- Carries torque from a worm wheel, through a sliding clutch, to a gear outside the case.
- Datum: outer face of the near bearing; distances in mm toward the far one.
- Gear: -20 to 0, bore 10, 3 mm key; teeth centred at -14.
- Bearings, bore 10: 0 to 8 and 88 to 96.
- Worm wheel: bore 10, from 8 to 45.6; turns freely when declutched, with 0.4 end play.
- Clutch sleeve: bore 12, 4 mm key, from 46 to 67 engaged; slides 4.9 further.
- Its spring, 16.6 inside and 19 outside, needs a seat at 85 and pushes with up to 16 N.
- The shaft enters from the far side, through wheel, sleeve and spring already in the case.
- Peaks: 5.3 N m, and across the shaft 410 N at the gear and 390 N at the worm wheel's teeth, centred at 37. Speed under 6 rpm; greased inside.
- 1,000 a year.

Assembly settles the shape. The shaft is threaded through parts that already lie in the case, so every diameter must step down from one collar near the far end toward the gear.

That collar is 20 mm and seats the spring. A 16 mm land beside it centres the coils. Next come 12 mm for the sleeve and 10 mm for wheel, near bearing and gear. The step between the last two stands 38 mm from the near bearing, which gives the 37.6 mm wheel bore its 0.4 mm of play. Circlips outside the gear and outside the far bearing hold the stack.

The shaft bends most under the worm wheel's teeth, where the loads of wheel and overhung gear add up. With 88 mm between the bearings' middles, that is at most (410 × 0.018 + 390 × 0.033) × 55 / 88 = 12.7 N m, or about 130 MPa on 10 mm. C45 bears that without hardening.

The sleeve's key seat is 20 mm long, so the key guides it over its whole stroke. The shaft is turned from bright bar, a stretch at a time because it is slender. The bearing seats are then ground 0.01 mm over size.

The part in build123d (millimetres):

```python
"""Output shaft, along z toward the far bearing. The brief's datum, the near bearing's outer face, is at z = -42."""

from build123d import *

X = Vector(1, 0, 0)
Z = Vector(0, 0, 1)
RUN = 0.05  # running clearance, taken off the shaft
SEAT_TIGHT = 0.01  # of a ball bearing: m5 on a shaft, M7 in a housing


def steps(start, *lands, edge=0.5):
    """Outline (diameter, z) of a stepped shaft from its lands (diameter, end); lands that stand higher get a chamfer."""
    outline, z = [], start
    for k, (d, end) in enumerate(lands):
        before = lands[k - 1][0] if k else 0
        after = lands[k + 1][0] if k + 1 < len(lands) else 0
        first, last = (max(d - other, 0) / 2 if other > d - 2 * edge - 0.8 else edge for other in (before, after))  # a low step is all chamfer
        outline += [(round(d - 2 * first, 6), z), (round(d, 6), z + first), (round(d, 6), end - last), (round(d - 2 * last, 6), end)]
        z = end
    return list(dict.fromkeys(outline))


SPUR_Y = -50
SPUR_W = 12
CASE_FAR = 54
DOG_Y = 4
SPRING_END = 43
KEY_DEPTHS = {3: (1.8, 1.4), 4: (2.5, 1.8), 5: (3, 2.3)}  # in shaft and hub
OUTPUT_SHAFT = steps(SPUR_Y - SPUR_W - 3, (10 + SEAT_TIGHT, DOG_Y), (12 - RUN, SPRING_END - 3), (16, SPRING_END), (20, 45), (14, CASE_FAR - 8), (10 + SEAT_TIGHT, CASE_FAR + 3))
OUTPUT_GROOVES = [(9.6, SPUR_Y - SPUR_W - 1.1, SPUR_Y - SPUR_W), (9.6, CASE_FAR, CASE_FAR + 1.1)]  # DIN 471
OUTPUT_KEYS = [(10, -52, 3, 16), (12, 20, 4, 20)]


def outline(points, plane=Plane.XY):
    return plane * Face(Wire.make_polygon([Vector(*p) for p in points]))


def side_view(points):
    """An outline in x and z."""
    return outline(points, Plane.XZ)


def turn(profile, at=(0, 0, 0), along=Z, mode=Mode.ADD):
    """Revolves an outline (diameter, z) about the line through at."""
    points = [(d / 2, z) for d, z in profile]
    points = [(0, points[0][1])] * (points[0][0] > 0) + points + [(0, points[-1][1])] * (points[-1][0] > 0)
    frame = Plane(origin=at, z_dir=along)
    section = Face(Wire.make_polygon([frame.origin + frame.x_dir * r + frame.z_dir * z for r, z in points]))
    revolve(section, Axis(frame.origin, frame.z_dir), mode=mode)


def groove(grooves):
    for d, start, end in grooves:
        revolve(side_view([(d / 2, start), (d / 2 + 10, start), (d / 2 + 10, end), (d / 2, end)]), Axis.Z, mode=Mode.SUBTRACT)


def key_seats(keys):
    """Closed keyways on a shaft's +x side."""
    for d, middle, width, length in keys:
        floor = Plane(origin=(d / 2 - KEY_DEPTHS[width][0], 0, middle), x_dir=Z, z_dir=X)
        extrude(floor * slot(length, width), 5, mode=Mode.SUBTRACT)


def slot(length, width):
    with BuildSketch() as sketch:
        SlotOverall(length, width)
    return sketch.face()


with BuildPart() as shaft:
    turn(OUTPUT_SHAFT)
    groove(OUTPUT_GROOVES)
    key_seats(OUTPUT_KEYS)

result = shaft.part
```
